- Holds two batteries of 32 kg each down on the floor of a bomb disposal robot's hull.
- The batteries stand side by side, 228 mm wide over both. Their tops are level.
- Two round posts of 20 mm flank them, 248 mm apart between centres, each with an M8 thread in its top. The post tops stand 8 mm above the batteries.
- Two foam strips, each 20 mm wide, 216 mm long and 12 mm thick, lie side by side between this part and the batteries, squeezed to 8 mm.
- Worst load: the robot has rolled over and both batteries hang on this part, 628 N spread along the strips.
- It comes off whenever a battery is changed.
- Dry inside the hull, with some battery gas.
- 10 a year.

This is a beam on two posts, so I make it a flat bar laser-cut from 5052 sheet and anodised. Its width of 40 mm is that of the two foam strips together.

The thickness comes from the rollover. With 628 N spread over 216 mm and the posts 248 mm apart, the moment at the middle is 314 N × (124 − 54) mm = 22 N·m. At 6 mm thick the section modulus is 240 mm³ and the stress 92 MPa, about half of the sheet's yield. At 4 mm it would be 206 MPa, and the bar would stay bent.

The bar is 276 mm long, which leaves 14 mm beyond each post's centre. Two 9 mm holes, 248 mm apart, take M8 screws into the posts, so two screws free both batteries. The corners are rounded to 6 mm for the hands that lift it out.

The model, in build123d:

```python
"""Battery clamp."""

import math
from build123d import *

WALL_T = 6
BAR = 20
BATTERY = (508, 110, 238)
PAD_GAP = 8
POST_Y = (PAD_GAP + BAR) / 2 + BATTERY[1]
CLEAR = {3: 3.4, 4: 4.5, 5: 5.5, 6: 6.6, 8: 9, 10: 11, 12: 13.5}
Z = Vector(0, 0, 1)
CUT = Mode.SUBTRACT


def facing(point, out, x=None):
    """The place at point whose z looks along out."""
    return Plane(origin=point, z_dir=out, x_dir=x).location


def grid(dx, dy, centre=(0, 0)):
    return [(centre[0] + a, centre[1] + b) for a in sorted({-dx / 2, dx / 2}) for b in sorted({-dy / 2, dy / 2})]


def level(points, z, shift=(0, 0)):
    return [(x + shift[0], y + shift[1], z) for x, y in points]


def closed(bends):
    """The face inside straights that join bends, each a single point or an arc's three."""
    edges = [Edge.make_three_point_arc(*bend) for bend in bends if len(bend) == 3]
    edges += [Edge.make_line(a[-1], b[0]) for a, b in zip(bends, bends[1:] + bends[:1]) if (a[-1] - b[0]).length > 1e-6]
    return Face(Wire.combine(edges)[0])


def outline(*corners):
    """A polygon through corners (x, y) or (x, y, fillet radius)."""
    points, bends = [Vector(*c[:2]) for c in corners], []
    for k, (corner, p) in enumerate(zip(corners, points)):
        if len(corner) < 3 or not corner[2]:
            bends.append([p])
            continue
        a, b = (points[k - 1] - p).normalized(), (points[(k + 1) % len(points)] - p).normalized()
        half, r = math.acos(a.dot(b)) / 2, corner[2]
        bends.append([p + a * (r / math.tan(half)), p + (a + b).normalized() * (r / math.sin(half) - r), p + b * (r / math.tan(half))])
    return closed(bends)


def panel(x0, x1, y0, y1, r=0):
    return outline((x0, y0, r), (x1, y0, r), (x1, y1, r), (x0, y1, r))


def prism(face, z0, z1, plane=Plane.XY, mode=Mode.ADD):
    extrude(plane.offset(z0) * face, amount=z1 - z0, dir=plane.z_dir, mode=mode)


def block(x0, x1, y0, y1, z0, z1, r=0, mode=Mode.ADD):
    prism(panel(x0, x1, y0, y1, r), z0, z1, mode=mode)


def rods(points, d, length, way=Z, mode=Mode.ADD):
    with Locations(*[facing(p, way) for p in points]):
        Cylinder(d / 2, length, align=(Align.CENTER, Align.CENTER, Align.MIN), mode=mode)


def holes(points, d, depth, out=Z):
    """Holes from points on a face that looks along out."""
    rods(points, d, depth, -out, CUT)


with BuildPart() as clamp:
    block(-20, 20, -POST_Y - 14, POST_Y + 14, 0, WALL_T, 6)
    holes(level(grid(0, 2 * POST_Y), WALL_T), CLEAR[8], WALL_T)

result = clamp.part
```
